This piece joins a face-sealed gland to 12.7 ± 0.13 mm stainless tube in clean gas, vacuum and water lines, at 200 bar working and 600 bar burst pressure; 10,000 are needed a year. Measured from the seal face, a 7/8-14 UNF female nut reaches back 13 mm and pulls up a gland that is flat to 19.4 mm diameter; a 10.77 × 2.62 mm FKM O-ring between them must be squeezed 20 to 28% and stay captive when the line is open. At the other end a ferrule with a 13.7 mm nose and a 14° taper must first touch at 33.4 mm and wedge about 1 mm deeper, while the tube runs at least 9 mm past that point; a 3/4-20 UNEF nut, its mouth at 28.3 mm, advances 1.6 mm, presses with about 12 kN, and needs four turns of thread from the start. The bore must pass 12 l/min of water at 3 m/s or less, and a spanner must hold the piece.

Clean gas, vacuum and water call for 316 stainless. I turn both ends of sawn 15/16 in hexagon bar, cold-drawn to at least 450 MPa yield, and leave the flats as drawn; they stand clear of the 22.2 mm thread. Electropolishing cleans the wetted faces.

The ring groove is 1.98 mm deep, which squeezes the stretched cord 23% when the gland lands on metal. An 11.5 mm lip, undercut to 11.1 mm, holds the ring. The groove's outer wall is about 1.3 mm thick at the thread root.

The ferrule seat opens at 20°, steeper than the 14° taper, so the nose touches first. A 15.3 mm mouth meets the ferrule's flank after 1.0 mm. The 12.85 mm socket passes the largest tube and stops it 10.5 mm beyond the first contact.

The seat's mouth leaves 48 mm² inside the 17.2 mm end chamfer: 12 kN gives up to 250 MPa against 450 MPa yield. The wedge's hoop stress comes on top, so the swelling there is to be measured. The 10.2 mm bore keeps water to 2.45 m/s.

The model, in CadQuery:

```python
"""Body."""

from math import ceil, cos, radians, tan
import cadquery as cq

INCH = 25.4
BORE_D = 10.2
LAND_D = 19.4  # metal stop for the mating gland
SEAL_THREAD_D, SEAL_PITCH = 7 / 8 * INCH, INCH / 14  # ASME B1.1 7/8-14 UNF
SEAL_ROOT_D, SEAL_ROOT_W, THREAD_ANGLE = 19.9, 0.3, 60  # pitch diameter 20.95, class 2A
SEAL_HELIX_START, SEAL_THREAD_END = -1.3, 11.6
SEAL_NECK_D, NECK_R = 19.4, 0.6
LIP_D, GROOVE_OD = 11.5, 17.3  # the squeezed ring spreads to within 0.1 of the outer wall
GROOVE_ID, LIP_ANGLE = 11.1, 24  # half dovetail: the undercut lip keeps the ring captive and on the floor
GROOVE_DEPTH = 1.98  # at metal contact the ring is squeezed 23% and fills 83% of the groove
GROOVE_EDGE = 0.1
HEX_AF = 15 / 16 * INCH
HEX_START, HEX_END = 14.5, 24.0
HEX_FACE_D, HEX_ANGLE = 23.4, 75
TUBE_D = INCH / 2  # takes 1/2 in tube to ASTM A269
TUBE_FIT_D = TUBE_D + 0.15  # socket and ferrule bores take tube up to 0.13 oversize
TUBE_THREAD_D, TUBE_PITCH = 3 / 4 * INCH, INCH / 20  # ASME B1.1 3/4-20 UNEF
TUBE_ROOT_D, TUBE_ROOT_W = 17.4, 0.2  # pitch diameter 18.15, class 2A
TUBE_HELIX_START = 25.7
TUBE_NECK_D, TUBE_NECK_L = 17.2, 2.0  # thread relief
BODY_L = 35.6
SOCKET_DEPTH = 12.7  # the tube stops 22.9 from the seal face
CONE_D, CONE_ANGLE = 15.3, 20  # closes the front ferrule's nose, and wedges it after 1.0 of the 1.6 pull-up


def cone_length(d1, d2, angle):
    """Length of a cone between two diameters; the angle is to the axis."""
    return abs(d2 - d1) / 2 / tan(radians(angle))


HEX_AC = HEX_AF / cos(radians(30))
TUBE_CHAMFER = cone_length(TUBE_NECK_D, TUBE_THREAD_D, 45)
SEAL_END = [
    (LAND_D, 0),
    (SEAL_THREAD_D, cone_length(LAND_D, SEAL_THREAD_D, 45)),
    (SEAL_THREAD_D, SEAL_THREAD_END - cone_length(SEAL_NECK_D, SEAL_THREAD_D, 45)),
    (SEAL_NECK_D, SEAL_THREAD_END),
    (SEAL_NECK_D, HEX_START),
]
LIP = [
    (LIP_D - 2 * GROOVE_EDGE, 0),
    (LIP_D, GROOVE_EDGE),
    (GROOVE_ID, GROOVE_EDGE + cone_length(LIP_D, GROOVE_ID, LIP_ANGLE)),
    (GROOVE_ID, GROOVE_DEPTH),
]
GROOVE_WALL = [
    (GROOVE_OD + 2 * GROOVE_EDGE, 0),
    (GROOVE_OD, GROOVE_EDGE),
    (GROOVE_OD, GROOVE_DEPTH),
]
TUBE_END = [
    (TUBE_NECK_D, BODY_L),
    (TUBE_THREAD_D, BODY_L - TUBE_CHAMFER),
    (TUBE_THREAD_D, HEX_END + TUBE_NECK_L + TUBE_CHAMFER),
    (TUBE_NECK_D, HEX_END + TUBE_NECK_L),
    (TUBE_NECK_D, HEX_END),
]
SOCKET = [
    (CONE_D, BODY_L),
    (TUBE_FIT_D, BODY_L - cone_length(CONE_D, TUBE_FIT_D, CONE_ANGLE)),
    (TUBE_FIT_D, BODY_L - SOCKET_DEPTH),
]


def turned(outline):
    """The solid between a turned outline and the axis."""
    points = [(0, outline[0][1]), *[(d / 2, z) for d, z in outline], (0, outline[-1][1])]
    return cq.Workplane("XZ").polyline(points).close().revolve(360, (0, 0, 0), (0, 1, 0))


def corner_cones(front_d, front_z, rear_d, rear_z, across_corners, angle):
    """The outline that chamfers a hexagon's corners at both ends."""
    d = ceil(across_corners)
    return [(front_d, front_z), (d, front_z + cone_length(front_d, d, angle)),
            (d, rear_z - cone_length(rear_d, d, angle)), (rear_d, rear_z)]


def rim(part, d, z):
    """The circular edge of that diameter at that height."""
    circles = part.edges("%CIRCLE")
    return circles.filter(lambda e: abs(2 * e.radius() - d) + abs(e.Center().z - z) < 0.001)


def thread_groove(crest_d, root_d, root_w, pitch, start, end):
    """The turns of a right-hand thread's groove, open just past the crests."""
    root, top = root_d / 2, crest_d / 2 + 0.05
    width = root_w + 2 * (top - root) * tan(radians(THREAD_ANGLE / 2))
    helix = cq.Wire.makeHelix(pitch, pitch, root)
    turn = (
        cq.Workplane("XZ")
        .polyline([(root, -root_w / 2), (top, -width / 2), (top, width / 2), (root, root_w / 2)])
        .close()
        .sweep(helix, isFrenet=True)
    )
    return [turn.translate((0, 0, start + n * pitch)) for n in range(ceil((end - start) / pitch))]


cones = corner_cones(HEX_FACE_D, HEX_START, HEX_FACE_D, HEX_END, HEX_AC, HEX_ANGLE)
body = (
    cq.Workplane("XY", origin=(0, 0, HEX_START))
    .polygon(6, HEX_AC)
    .extrude(HEX_END - HEX_START)
    .intersect(turned(cones))
)
# Threaded ends
body = body.union(turned(SEAL_END)).union(turned(TUBE_END))
body = rim(body, SEAL_NECK_D, HEX_START).add(rim(body, TUBE_NECK_D, HEX_END)).fillet(NECK_R)
# Ring groove and its lip
body = body.cut(turned(GROOVE_WALL)).union(turned(LIP))
# Passage
body = body.cut(cq.Workplane("XY").circle(BORE_D / 2).extrude(BODY_L)).cut(turned(SOCKET))
# Threads
for turn in thread_groove(SEAL_THREAD_D, SEAL_ROOT_D, SEAL_ROOT_W, SEAL_PITCH, SEAL_HELIX_START, SEAL_THREAD_END):
    body = body.cut(turn)
for turn in thread_groove(TUBE_THREAD_D, TUBE_ROOT_D, TUBE_ROOT_W, TUBE_PITCH, TUBE_HELIX_START, BODY_L):
    body = body.cut(turn)

result = body
```
